Please design the hood of a table-top medical drive unit, 150 a year. It closes the top and both long sides; the steel chassis has its own end walls.

Datum: the middle of the chassis's underside, x along the box.
- Side flanges: outer faces 97.2 mm from the centre line at z = 0, leaning in by 3 degrees, with M4 threads 16 mm up at x = -150, 0 and 150.
- End walls: outer faces at x = -187 and 187, tops at z = 93.5, top corners of 13.5 mm radius, sides 0.5 mm inside the flanges' planes.
- An emergency stop with a 22 mm neck mounts on top at x = -40, y = 0. Its contacts hang 47 mm below its seat, which includes a 0.5 mm label. A steel bar under them has its top at z = 45.

Someone may hit the button with 100 N. Keep the top below z = 115. The unit is medical equipment, fed with 12 V from an adapter: the material must be flame-retardant.

A hood with open ends and one constant section can be bent from a flat sheet, so a mould isn't worth buying for 150 a year. I use 4 mm flame-retardant ABS, cut with its holes on a CNC router and bent hot over a form. A laser would melt the edges and give off toxic fumes.

The outside is 380 x 202 mm, and the top lies at z = 98. The sides lean in by 3 degrees to lie flat on the flanges. The bends have an 18 mm outside radius, 14 mm inside, which follows the end walls' corners with a 0.5 mm gap. Each end reaches 3 mm past its wall and hides the joint.

The six screw holes are 5 mm for M4, since a hot-bent sheet varies. The stop sits in a 22.3 mm hole. Its contacts end at 98.5 - 47 = 51.5 mm, 6.5 mm above the bar. I estimate that 100 N sinks the top by less than 4 mm, which needs a press test. The lower edge stays 3 mm above the chassis's underside, with 5 mm corner radii.

The model, in CadQuery:

```python
"""Cover."""

import math
import cadquery as cq

BOX_L, BOX_W, BOX_H = 380, 202, 98
COVER_T, COVER_R, COVER_DRAFT, COVER_RIM, COVER_CORNER = 4, 18, 3, 3, 5
COVER_SCREWS_X, COVER_SCREW_H = (-150, 0, 150), 16
M4_WIDE = 5
STOP_X = -40
STOP_HOLE = 22.3
LEAN = math.tan(math.radians(COVER_DRAFT))


def side_plane(sign):
    """The outside of a chassis flange, where the cover lies: X along the box, Y up the flange from the floor's underside, Z outward."""
    return cq.Plane(
        origin=(0, sign * (BOX_W / 2 - COVER_T + COVER_RIM * LEAN), 0),
        xDir=(-sign, 0, 0),
        normal=(0, sign, LEAN),
    )


COVER_SCREWS = [(x, COVER_SCREW_H) for x in COVER_SCREWS_X]


def hood_outline(inset, bottom):
    """The cover's section, inset from its outside, in the YZ plane."""
    half = lambda z: BOX_W / 2 - inset - (z - COVER_RIM) * LEAN
    top = BOX_H - inset
    points = [(-half(bottom), bottom), (half(bottom), bottom), (half(top), top), (-half(top), top)]
    return cq.Sketch().polygon(points + points[:1]).vertices(">Y").fillet(COVER_R - inset).reset()


outside, inside = hood_outline(0, COVER_RIM), hood_outline(COVER_T, 0)
cover = (
    cq.Workplane("YZ")
    .placeSketch(outside)
    .extrude(BOX_L / 2, both=True)
    .cut(cq.Workplane("YZ").placeSketch(inside).extrude(BOX_L / 2, both=True))
)
cover = cover.edges("|Y").edges("<Z").fillet(COVER_CORNER)
for s in (1, -1):
    cover = cover.cut(
        cq.Workplane(side_plane(s))
        .pushPoints(COVER_SCREWS)
        .circle(M4_WIDE / 2)
        .extrude(2 * COVER_T, both=True)
    )
cover = cover.cut(
    cq.Workplane("XY", origin=(STOP_X, 0, BOX_H))
    .circle(STOP_HOLE / 2)
    .extrude(2 * COVER_T, both=True)
)

result = cover
```
